Each of the 24 winding slots in a motor's stator needs a closure that keeps the wires from springing out towards the rotor. At 39.8 mm from the axis the lined slot is 5.54 mm wide and widens outward; just inside that radius, steel lips narrow it to a 2.6 mm opening. The core is 88 mm long, the slot's insulating liner stands out 3 mm at each end, and the copper needs the slot from 41 mm radius outward. The closure must insulate at 350 V, stand winding temperatures up to 155 °C and take varnish. With 50,000 motors a year, that makes 1.2 million pieces.

At 1.2 million a year this should be a plain strip with no forming. I cut it from stiff aramid paper, 1 mm thick, on a steel-rule die; aramid insulates, stands 155 °C and bonds with the varnish.

The strip is 5.5 mm wide, so it slides endways into the 5.54 mm slot. It overlaps the lips of the 2.6 mm opening by 1.45 mm on each side, and the wires press it against them.

Its length is 94 mm, the core plus both 3 mm liner ends, so no wire can touch the steel edge where the slot ends. At 1 mm thick it reaches from 39.8 to 40.8 mm radius and leaves the rest of the slot to the copper.

The model, in FreeCAD:

```python
"""Slot wedge. z = 0 is its inner face, 39.8 mm from the motor's axis; z points outward and y runs along the slot, from the middle of the core."""

import math
import FreeCAD as App
import Part
from FreeCAD import Vector

CORE_L = 88
SLOTS = 24
TOOTH = 4.4
NECK_R = 39.8
FILM, WEDGE_T, CUFF = 0.25, 1, 3
SLOT_HALF = 180 / SLOTS


def slot_half_width(radius, inset=0):
    return radius * math.tan(math.radians(SLOT_HALF)) - (TOOTH / 2 + inset) / math.cos(math.radians(SLOT_HALF))


WEDGE_W = round(2 * slot_half_width(NECK_R, FILM), 1)
WEDGE_L = CORE_L + 2 * CUFF

wedge = Part.makeBox(WEDGE_W, WEDGE_L, WEDGE_T, Vector(-WEDGE_W / 2, -WEDGE_L / 2, 0))

result = wedge
Part.show(result)
```
